Eight of these magnetise the poles of a stepper motor, so 160,000 are needed a year. Each goes round an insulated pole 13.2 mm wide and 50.8 mm long over its ends, between 28 and 36 mm from the motor's axis, and may not cross the planes at 22.5° to the pole's own, since the next coil shares the slot. It must give 120 ampere-turns at 6 A, with no more than 0.3 Ω cold for four in series; both ends leave at the rear through 1.3 mm holes in a circuit board, 35.45 mm from the axis along the pole, 7.14 mm to one side of the pole's middle and 10.44 mm to the other, and the board's far face lies 31.8 mm from the pole's mid-length.

120 ampere-turns at 6 A means 20 turns. Enamelled copper wire of 1 mm carries 6 / 0.785 = 7.6 A/mm². A coil takes about 2.8 m, so four in series have 4 × 2.8 × 0.0175 / 0.785 = 0.25 Ω.

A needle winder lays the wire straight on the pole, in rows 1.1 mm apart. There are four layers, an even number, which brings the wire back to the row where it began; both ends then stand 35.45 mm from the axis, over their holes. The layers have 6, 5, 4 and 5 turns: the two middle ones leave the first row free for the starting end.

The outermost wire stays 1.3 mm inside the 22.5° plane. The first layer bends at 1.5 mm radius round the pole's corners, and each further layer adds its own height. The ends stand 0.8 mm out of the board for soldering.

The model, in build123d:

```python
"""Phase coil.

The origin lies in the pole's middle at mid-length, 35.45 mm from the motor's axis. X points away from that axis, and Z to the motor's front.
"""

from math import cos, radians, sin
from build123d import *

STACK_L = 47
POLE_W = 11
LINER_T = 1.1
SADDLE_H = 1.9
FENCE_H = 6.7
WIRE_D = 1
ENAMEL = 0.04
WIRE_PITCH = 1.1
WIRE_BEND = 1.5
LAYERS = (6, 5, 4, 5)  # 20 turns, 0.25 ohm a phase; the middle layers leave the first row to the start lead
COIL_HALF_W = POLE_W / 2 + LINER_T + WIRE_D / 2 + ENAMEL
COIL_HALF_L = STACK_L / 2 + SADDLE_H + WIRE_D / 2 + ENAMEL
BOARD_T = 1.6


def coil_legs():
    """The wire's straight legs, each from a point to a point. The front corners step a row, and the rear crossing a layer."""
    tail = -(STACK_L / 2 + FENCE_H + BOARD_T + 0.8)
    legs, x, start = [], 0, tail
    for layer, turns in enumerate(LAYERS):
        build, step = layer * WIRE_PITCH, WIRE_PITCH if layer % 2 else -WIRE_PITCH
        y, z, r = COIL_HALF_W + build, COIL_HALF_L + build, WIRE_BEND + build
        for turn in range(turns):
            next_y = y + WIRE_PITCH if turn == turns - 1 else y
            legs += [((x, y, start), (x, y, z - r)), ((x + step / 2, y - r, z), (x + step / 2, r - y, z)),
                     ((x + step, -y, z - r), (x + step, -y, r - z)), ((x + step, r - y, -z), (x + step, next_y - r, -z))]
            x, start = x + step, r - z
    return [(Vector(a), Vector(b)) for a, b in [*legs[:-2], (legs[-2][0], (x, -y, tail))]]


legs = coil_legs()
with BuildPart() as coil:
    with BuildLine() as path:
        Line(*legs[0])
        for (a, b), (c, e) in zip(legs, legs[1:]):
            into, out = (b - a).normalized(), (e - c).normalized()
            if abs(c.X - b.X) < 1e-6:
                TangentArc(b, c, tangent=into)
            else:
                radius, rise = abs(c.Z - b.Z), Vector(c.X - b.X, 0, 0)
                helix = [b + (into * sin(radians(t)) + out * (1 - cos(radians(t)))) * radius + rise * t / 90 for t in range(0, 91, 15)]
                Spline(*helix, tangents=(into, out))
            Line(c, e)
    with BuildSketch(Plane.XY.offset(legs[0][0].Z)):
        with Locations((0, COIL_HALF_W)):
            Circle(WIRE_D / 2)
    sweep(path=path.wire())

result = coil.part
```
